On a rover's middle wheels the motor reaches through a 36 mm opening in the suspension arm, centred 4 mm below the axle, and its brake, 20 mm across, ends 0.5 mm inside the arm's inner face. This part shuts the opening against sand and lets the motor's 8 mm cable out, straight from its plug, 16 mm below the axle. The cable has a split grommet made for a 16 mm hole in a 3 mm wall. Four M5 threads in the arm lie 22 mm to each side of the axle and 24 mm above and below it, with 10 mm of depth free. There is no load beyond knocks from stones. Four a year.

A flat plate on the arm would leave the brake only half a millimetre. I therefore mill a shallow lid from 8 mm aluminium, with a round pocket 52 mm across and 5 mm deep, so 5.5 mm stay free behind the brake.

The pocket leaves a 3 mm wall, which is what the grommet is made for. Its 16 mm hole sits 16 mm below the axle, in line with the plug, so the cable leaves without a bend.

The outline is 58 × 62 mm with rounded corners, just enough to surround the four M5 holes. Between these and the pocket 3.8 mm of rim remain as a closed face on the arm. Screws 16 mm long go 8 mm into the arm and stay within the free depth. Pocket, holes and outline are milled from one side.

CAD program (FreeCAD, mm):

```python
"""Port cover."""

import FreeCAD as App
import Part
from FreeCAD import Vector


def corners_of(half_x, half_y, x=0, y=0):
    return [(x + i * half_x, y + j * half_y) for i in (-1, 1) for j in (-1, 1)]


CLEARANCE = {3: 3.4, 4: 4.5, 5: 5.5, 6: 6.6, 8: 9}
WHEEL_SOCKET_R = 16
PORT_COVER, PORT_COVER_WALL, PORT_COVER_ROOM = (58, 62, 8), 3, 52  # length, height and thickness; the wall behind the pocket; the pocket's diameter
HUB_PLATE_BOLTS = corners_of(22, 24)
HARNESS_GROMMET = (16, 8, 19, 2)


def top(spots, z):
    return [Vector(x, y, z) for x, y in spots]


def rod(d, z0, z1):
    return Part.makeCylinder(d / 2, z1 - z0, Vector(0, 0, z0))


def drilled(shape, places, d, depth):
    return shape.cut([Part.makeCylinder(d / 2, depth, p, Vector(0, 0, -1)) for p in places])


def cleared(shape, places, size, depth):
    return drilled(shape, places, CLEARANCE[size], depth)


length, height, thick = PORT_COVER
cover = Part.makeBox(length, height, thick, Vector(-length / 2, -height / 2, 0))
cover = cover.makeFillet(7, [e for e in cover.Edges if e.BoundBox.ZLength > thick / 2])
cover = cover.cut(rod(PORT_COVER_ROOM, 0, thick - PORT_COVER_WALL))
cover = drilled(cover, top([(0, -WHEEL_SOCKET_R)], thick), HARNESS_GROMMET[0], thick)
cover = cleared(cover, top(HUB_PLATE_BOLTS, thick), 5, thick)

result = cover
Part.show(result)
```
